- Needed: 600 a year, two in each palletizing robot.
- It brings a servo motor's torque to three gears inside a reducer. Heights count from the reducer's output face; the motor's face is at 210 and its shaft points down.
- Gears: 68 teeth, module 2, on a circle of 84 mm radius, from 82 to 100.
- Shaft: Ø35, 79 long, 10 mm key whose top is 20.5 from the axis, end tapped M8; its collar ends 7 below the motor's face.
- Lip seal 55 × 72 × 8, between 190 and 198. The part enters it together with the motor.
- Peak torque 88 N m; 3,000 rpm at most; runs in grease.

A radius of 84 mm with module 2 leaves 16 teeth, whose root is only 27 mm across. A 35 mm shaft can't pass inside them, so the teeth sit beyond the shaft's end and a cup at the other end grips the shaft.

The cup is 55 mm outside, which is also the seal's track, and 73 mm deep. Its end is tapered to open the seal's lip on the way in. The taper rises 5 mm in 9 mm of length, from 123 to 132, which is 29° to the axis. A lip seal wants 15 to 30°; a taper only 3 mm long would stand at 59° and could nick the lip. A recess of 43 mm at the bottom gives the keyway's chips room; 4.3 mm of wall is left between it and the taper. A 9 mm hole runs on through the teeth for a long M8 screw into the shaft.

The neck of 26 mm lets the hob run out; at 88 N m it bears 26 MPa in shear. The teeth are 21 mm wide and cover the gears on both sides. Each of three meshes carries 88/0.016/3 = 1,830 N, about 170 MPa at the root, so I take 16MnCr5, hobbed, case-hardened and ground.

The model, in CadQuery:

```python
"""Shoulder pinion."""

import math
import cadquery as cq

LEAD = 0.6
CLEAR = {3: 3.4, 4: 4.5, 5: 5.5, 6: 6.6, 8: 9, 10: 11, 12: 13.5, 16: 17.5, 20: 22}


def polar(r, angle, centre=(0, 0)):
    return centre[0] + r * math.cos(math.radians(angle)), centre[1] + r * math.sin(math.radians(angle))


class SHOULDER:  # size 450E
    module, pinion, motor = 2, 16, 210


class BIG_MOTOR:
    shaft, shaft_length, key, key_top, tap = 35, 79, 10, 20.5, 8


class SHOULDER_PINION:
    start, teeth_to, neck, nose, sleeve_from, sleeve = 80, 101, 26, 5, 123, 55


PINION_GAP = 7


def gear_outline(plane, module, teeth):
    """Involute spur teeth, 20 degrees, one of them on +X, thinned for backlash."""
    pitch = module * teeth / 2
    base, tip, root = pitch * math.cos(math.radians(20)), pitch + module, pitch - 1.25 * module
    low = max(base, root)

    def involute(r):
        a = math.acos(min(base / r, 1))
        return math.tan(a) - a

    def half(r):
        return math.degrees((math.pi / 2 - BACKLASH) / teeth + involute(pitch) - involute(r))

    def at(r, side, tooth):
        return polar(r, 360 * tooth / teeth + side * half(r))

    wire = plane.moveTo(*at(root, -1, 0))
    for k in range(teeth):
        if k > 0:
            wire = wire.lineTo(*at(root, -1, k))
        if low > root:
            wire = wire.lineTo(*at(low, -1, k))
        wire = (
            wire.threePointArc(at((low + tip) / 2, -1, k), at(tip, -1, k))
            .lineTo(*at(tip, 1, k))
            .threePointArc(at((low + tip) / 2, 1, k), at(low, 1, k))
        )
        if low > root:
            wire = wire.lineTo(*at(root, 1, k))
    return wire.close()


BACKLASH = 0.06  # of the module


def turned(*profile):
    """A solid of revolution about Z from (radius, z) corners."""
    return cq.Workplane("XZ").polyline(profile).close().revolve(360, (0, 0, 0), (0, 1, 0))


p = SHOULDER_PINION
reducer = SHOULDER
motor = BIG_MOTOR

mouth, bottom, r = reducer.motor - PINION_GAP, reducer.motor - motor.shaft_length - 1, p.sleeve / 2

body = turned(
    (0, p.teeth_to),
    (p.neck / 2, p.teeth_to),
    (p.neck / 2, p.sleeve_from),
    (r - p.nose, p.sleeve_from),
    (r, p.sleeve_from + 9),  # the nose tapers at 29 degrees to open the seal's lip
    (r, mouth),
    (0, mouth),
)
gear = gear_outline(
    cq.Workplane("XY", origin=(0, 0, p.start)), reducer.module, reducer.pinion
).extrude(p.teeth_to - p.start)

screw_r, chip_r, bore_r = CLEAR[motor.tap] / 2, motor.key_top + 1, motor.shaft / 2
bore = turned(
    (0, 0),
    (screw_r, 0),
    (screw_r, bottom),
    (chip_r, bottom),  # chip room for the keyway
    (chip_r, bottom + 8),
    (bore_r, bottom + 8),
    (bore_r, mouth - LEAD),
    (bore_r + LEAD, mouth),
    (0, mouth),
)
keyway = cq.Workplane("XY", origin=(0, 0, bottom + 4)).box(
    motor.key_top + 0.3, motor.key, mouth - bottom - 4, centered=(False, True, False)
)

result = body.union(gear).cut(bore).cut(keyway)
```
